A load carrier's frame pushes on the small of the back with about 290 N through a curved plate 205 mm wide and 90 mm high. A pad has to spread that push and line the hip belt. The belt is 66 mm high. From the middle of the back it runs flat for 58 mm each way, then 180° round each hip at 99 mm inner radius. The plate is centred on the belt's height. The wearer must be able to raise the thighs and bend forward. A hundred are needed a year, for sweaty outdoor use.

Pressure decides the back and movement decides the front. Over the plate alone 290 N is 16 kPa, so the pad is 10 mm thick there and stands at least 20 mm past the plate above and below. It reaches from 65 mm under the belt's middle to 68 mm over it.

That full height runs to 85° round each hip. By 102° the top has come down to the belt's upper edge. From 135° to 150° the lower edge rises to 36 mm under the middle, which leaves room for a raised thigh. The pad ends at 175°, 5° short of the belt's end.

It is one piece of faced foam, die-cut flat and laminated to the belt. A changing outline costs nothing extra with a cutting rule.

The model, in CadQuery:

```python
"""Hip pad."""

import math
import cadquery as cq

BELT_R = 99
BELT_FLAT = 58
HIP_PAD_T, HIP_PAD_ROWS = 10, [(85, -65, 68), (102, -65, 33), (135, -65, 33), (150, -36, 33), (175, -36, 38)]  # degrees round the hip, lower and upper edge


def sin(angle):
    return math.sin(math.radians(angle))


def cos(angle):
    return math.cos(math.radians(angle))


def section(angle, low, high):
    """The pad's cross-section at this angle round the hip."""
    plane = cq.Plane(
        origin=(BELT_FLAT, 0, HIP_PAD_T - BELT_R),
        xDir=(0, 1, 0),
        normal=(cos(angle), 0, -sin(angle)),
    )
    return (
        cq.Workplane(plane)
        .moveTo((low + high) / 2, BELT_R - HIP_PAD_T / 2)
        .rect(high - low, HIP_PAD_T)
    )


low, high = HIP_PAD_ROWS[0][1:]
strip = (
    cq.Workplane("XY")
    .box(2 * BELT_FLAT, high - low, HIP_PAD_T, centered=(True, False, False))
    .translate((0, low, 0))
)

rows = [(0, low, high)] + HIP_PAD_ROWS
for first, last in zip(rows, rows[1:]):
    if first[1:] == last[1:]:
        piece = section(*first).revolve(last[0] - first[0], (0, 0), (1, 0))
    else:
        wires = [
            section(*(a + (b - a) * share for a, b in zip(first, last))).val()
            for share in (0, 0.25, 0.5, 0.75, 1)
        ]
        piece = cq.Workplane(obj=cq.Solid.makeLoft(wires))
    strip = strip.union(piece).union(piece.mirror("YZ"))

result = strip
```
